Please design the rotor shaft of a fan-cooled servo motor that drives a hydraulic pump: 115 N m peak, 1,700 rpm, 400 a year. Positions run from the motor's flange face, positive to the rear.

- Coupling hub: bore 42, from −82 to −35, with a 12 × 8 × 56 key centred at −49.
- Lip seal: for 45 mm, 0 to 8.
- Front bearing: 45 × 100 × 25, from 15 to 40, held both ways. 4 mm is free in front of it. A cap with a 56 mm bore follows, 40 to 48.
- Magnet rotor: bore 55.00, 72 to 202. Its glue bears 130 °C.
- Aluminium balance rings: bore 54.96, 5 mm thick, one against each end of the rotor.
- Rear bearing: bore 40, 229 to 252, free to float in its housing.
- Resolver rotor: bore 20, 262.2 to 280.2, clamped by an M16 × 1.5 nut 8 mm long.

Everything slides on from one end or the other, so the diameters fall away from a 62 mm collar at 62 to 67 mm. The first balance ring stops there.

The rotor seat is 55.04 mm, 0.04 mm tight. Warmed by 110 K, the rotor's bore grows 55 × 0.000012 × 110 = 0.07 mm, so it slips on within the limit of its glue. The same seat holds the balance rings 0.08 mm tight, because aluminium loosens as it warms.

Bearing seats are 0.01 mm tight. The front bearing sits between a 54 mm shoulder, which clears the cap by 1 mm a side, and a circlip groove in the free 4 mm. The lip seal runs on the same 45 mm diameter.

C45 is ample. Through the keyway, taken as a 37 mm core, 115 N m gives 12 N/mm². Untreated, though, it is too soft for the lip seal, which would wear a groove in it. From 0 to 10 mm the 45 mm diameter must be induction-hardened to at least 45 HRC. The shaft is turned between chuck and centre, the keyway milled, the seal's track hardened and the seats ground. An M10 thread goes into the drive end.

CAD program (CadQuery, mm):

```python
"""Motor shaft."""

from math import radians, tan
import cadquery as cq

LEAD_IN = 0.5  # chamfer on seats, spigots and shaft ends
CORE_FIT = 0.04  # the rotor core is shrunk on at 130 C, the most that its magnets' glue bears
BEARING_FIT = 0.01  # the motor shaft's bearing seats are ground to k5
DRILL_POINT = 140
PITCH = {3: 0.5, 4: 0.7, 5: 0.8, 6: 1, 8: 1.25, 10: 1.5, 12: 1.75, 16: 2}
TAP_RUN_OUT = 3  # pitches of drilled hole under a blind thread
FLANGE_T = 14
FRAME_L = 230
REAR_X = FLANGE_T + FRAME_L
STACK_X = 72
STACK_L = 130
BALANCE_T = 5
FRONT_BEARING, FRONT_BEARING_X = (45, 100, 25), 15  # 6309, located
REAR_BEARING, REAR_BEARING_X = (40, 90, 23), 229  # 6308, floating
CIRCLIP_GROOVE = 42.5
CIRCLIP_SLOT = 1.85
CAP_X = FRONT_BEARING_X + FRONT_BEARING[2]
REAR_T = 12
RESOLVER_BOSS_L = 16
RESOLVER_SEAT = 10
RESOLVER_SUNK = RESOLVER_SEAT - 0.2  # depth to which the resolver stator's 10 mm flange sits in the motor's rear end shield
RESOLVER_X = REAR_X + REAR_T + RESOLVER_BOSS_L - RESOLVER_SUNK
SHAFT_D, SHAFT_OUT, SHAFT_END_THREAD = 42, 82, 22
MOTOR_KEY, MOTOR_KEY_X = (12, 8, 56, 5, 3.3), -49  # width, height, length, depth in the shaft, depth in the hub
SHOULDER_D, COLLAR_D, COLLAR_L, CORE_BORE, NECK_D = 54, 62, 5, 55, 48
CORE_SEAT = CORE_BORE + CORE_FIT
TAIL_D = 30
RESOLVER_BORE = 20
RESOLVER_GRIP = 18
NUT_THREAD = 16
NUT_L = 8
RELIEF_L = 3
SHAFT_END_X = RESOLVER_X + RESOLVER_GRIP + RELIEF_L + NUT_L
NUT_RELIEF = (NUT_THREAD - 2.4, RESOLVER_X + RESOLVER_GRIP - 0.5, RELIEF_L)  # root, start, width


def revolved(*points):
    """A round piece about Z, from the radius and height of its outline's points."""
    return cq.Workplane("XZ").polyline(points).close().revolve(360, (0, 0), (0, 1))


def stepped(*steps, edge=LEAD_IN):
    """Outline of (diameter, from, to) steps that follow each other along Z, each with its outer corners chamfered."""
    points = []
    for k, (d, start, end) in enumerate(steps):
        rises, falls = k == 0 or steps[k - 1][0] < d - 2 * edge, k == len(steps) - 1 or steps[k + 1][0] < d - 2 * edge
        points += [(d / 2 - edge, start), (d / 2, start + edge)] if rises else [(d / 2, start)]
        points += [(d / 2, end - edge), (d / 2 - edge, end)] if falls else [(d / 2, end)]
    return points


def tap_drill(d):
    return round(d - PITCH[d] + 0.01, 1)


def tapped(d, depth):
    """The room of a blind thread, up from z = 0."""
    core = tap_drill(d) / 2
    drilled = depth + TAP_RUN_OUT * PITCH[d]
    point = core / tan(radians(DRILL_POINT / 2))
    return revolved((0, 0), (d / 2, 0), (d / 2, depth), (core, depth), (core, drilled), (0, drilled + point))


def motor_shaft_steps():
    collar, rear, nut = STACK_X - BALANCE_T, REAR_BEARING_X + REAR_BEARING[2], RESOLVER_X + RESOLVER_GRIP
    return [(SHAFT_D, -SHAFT_OUT, 0), (FRONT_BEARING[0] + BEARING_FIT, 0, CAP_X), (SHOULDER_D, CAP_X, collar - COLLAR_L), (COLLAR_D, collar - COLLAR_L, collar),
            (CORE_SEAT, collar, STACK_X + STACK_L + BALANCE_T + 1), (NECK_D, STACK_X + STACK_L + BALANCE_T + 1, REAR_BEARING_X),
            (REAR_BEARING[0] + BEARING_FIT, REAR_BEARING_X, rear), (TAIL_D, rear, RESOLVER_X), (RESOLVER_BORE - 0.02, RESOLVER_X, nut - 0.5), (NUT_THREAD, nut - 0.5, SHAFT_END_X)]


def keyway(key, radius):
    """The room of a key in a shaft along Z, on its +Y side, about z = 0."""
    plane = cq.Plane(origin=(0, radius - key[3], 0), xDir=(0, 0, 1), normal=(0, 1, 0))
    return cq.Workplane(plane).slot2D(key[2], key[0]).extrude(key[1])


shaft = revolved((0, -SHAFT_OUT), *stepped(*motor_shaft_steps()), (0, SHAFT_END_X))
for d, start, width in ((CIRCLIP_GROOVE, FRONT_BEARING_X - CIRCLIP_SLOT, CIRCLIP_SLOT), NUT_RELIEF):
    shaft = shaft.cut(cq.Workplane("XY", origin=(0, 0, start)).circle(SHOULDER_D / 2).circle(d / 2).extrude(width))
shaft = shaft.cut(keyway(MOTOR_KEY, SHAFT_D / 2).translate((0, 0, MOTOR_KEY_X)))
shaft = shaft.cut(tapped(10, SHAFT_END_THREAD).translate((0, 0, -SHAFT_OUT)))

result = shaft
```
